A truck's water monitor turns on a hollow, fixed spindle. This part joins that spindle to the truck's outlet. Heights are from the truck's flange face.

- Truck: flat 50 mm outlet with gasket, six M8 bolts on a 120 mm circle, room for a socket on each.
- Spindle: M50 x 1.5 thread between 33 and 45 mm. Its 45.9 mm wet end, with an O-ring, reaches down to 11 mm. It is screwed to a floor, then backed off by up to one turn.
- An M8 dog-point screw must reach the spindle's slot at 27 mm.
- A 50 mm bore bearing ring is clamped on top at 51 mm with 17 kN.
- A turning cover, bore 56.4 mm, spans 39 to 50 mm; its dust ring runs on a 56 mm surface.
- Loads: water at 12 bar; a 350 N jet reaction 310 mm up.
- Outdoors. 600 a year.

The part is a flange with a thick neck, loaded by 350 N x 0.31 m = 109 N m. That puts about 4 x 109/(6 x 0.12) = 600 N on the worst bolt, and the water in the 50 mm bore adds 400 N to each, so aluminium is ample. I sand cast it in A356, turn it, drill it and paint it.

The flange is 140 mm across and 11 mm thick, with 9 mm holes. The neck is 76 mm across, which leaves 22 mm from its side to the bolt circle for a socket.

Above 38 mm the neck steps down to a 56 mm spigot. The dust ring runs on it, and its end face takes the bearing ring: 17 kN on 316 mm² is 54 MPa.

Inside, the floor lies at 10.25 mm, 0.75 mm below the spindle's nominal end. That is half a thread pitch, so backing off leaves the spindle within half a pitch of nominal. A 46 mm bore above the floor takes the O-ring, which keeps the thread dry. The mouth tapers from 50 to 43 mm toward the spindle.

The model, in build123d:

```python
"""Inlet flange."""

import math
from build123d import *

PAN_SEAT = 53  # height above the truck's flange face of the level from which the neck's heights below are counted
NECK_R = 38
THRUST_Z = -2
NECK_TOP, LOCK_Z = -15, -26
SPINDLE_THREAD = 50
FINE_PITCH = 1.5
SPINDLE_PLAY = FINE_PITCH / 2
SPINDLE_END = -42
THREAD_END = -20
NECK_FLOOR, NECK_THROAT_R, NECK_SEAL_R = SPINDLE_END - SPINDLE_PLAY, 21.5, 23
PAN_LOCK_ANGLE = 270
NECK_SPIGOT = [(27.4, THRUST_Z), (28, THRUST_Z - 1), (28, NECK_TOP), (NECK_R - 0.5, NECK_TOP), (NECK_R, NECK_TOP - 0.5)]
NECK_RELIEF = (SPINDLE_THREAD / 2 + 0.3, THREAD_END - 3, THREAD_END)
NECK_BORE = [(25.5, THRUST_Z), (SPINDLE_THREAD / 2, THRUST_Z - 1.2), (SPINDLE_THREAD / 2, THREAD_END - 1), (24.2, THREAD_END - 1), (24.2, -32), (NECK_SEAL_R, -34),
             (NECK_SEAL_R, NECK_FLOOR), (NECK_THROAT_R, NECK_FLOOR)]
INLET_R, INLET_T, INLET_BOLT_R, INLET_HOLES, INLET_HOLE_D = 70, 11, 60, 6, 9
WATER_R = 25
INLET_OUTSIDE = [(NECK_R, INLET_T, 4), (INLET_R - 0.6, INLET_T), (INLET_R, INLET_T - 0.6), (INLET_R, 0.6), (INLET_R - 0.6, 0)]
INLET_MOUTH = [(WATER_R + 1, 0), (WATER_R, 1), (NECK_THROAT_R, NECK_FLOOR + PAN_SEAT - 2)]  # DN50


def polar(radius, angle):
    return radius * math.cos(math.radians(angle)), radius * math.sin(math.radians(angle))


def outline(points, plane):
    """A sketch through the corners; a third number rounds that corner."""
    points = [p for p, q in zip(points, [*points[1:], points[0]]) if p[:2] != q[:2]]
    with BuildSketch(plane) as sketch:
        Polygon(*[p[:2] for p in points], align=None)
        for p in points:
            if len(p) > 2:
                fillet(sketch.vertices().sort_by_distance((p[0], p[1], 0))[0], p[2])
    return sketch.sketch


def half_section(points, about=Plane.XY):
    """The half section through (radius, height) corners, to revolve about a plane's normal."""
    return outline(points, Plane(about.origin, x_dir=about.x_dir, z_dir=-about.y_dir))


def band(inner, outer, low, high):
    return [(inner, low), (outer, low), (outer, high), (inner, high)]


def radial(angle, radius, z):
    """The plane that faces outward at that angle, radius and height."""
    return Plane((*polar(radius, angle), z), x_dir=(0, 0, 1), z_dir=(*polar(1, angle), 0))


drop = [(r, z + PAN_SEAT) for r, z in NECK_SPIGOT]
bore = [(r, z + PAN_SEAT) for r, z in NECK_BORE]
with BuildPart() as inlet:
    revolve(half_section([*drop, *INLET_OUTSIDE, *INLET_MOUTH, *bore[::-1]]), Axis.Z)
    revolve(half_section(band(0, *NECK_RELIEF), Plane.XY.offset(PAN_SEAT)), Axis.Z, mode=Mode.SUBTRACT)
    with Locations((0, 0, INLET_T)), PolarLocations(INLET_BOLT_R, INLET_HOLES):
        Hole(INLET_HOLE_D / 2, INLET_T)
    with Locations(radial(PAN_LOCK_ANGLE, NECK_R, LOCK_Z + PAN_SEAT)):
        Hole(4, NECK_R - 20)

result = inlet.part
```
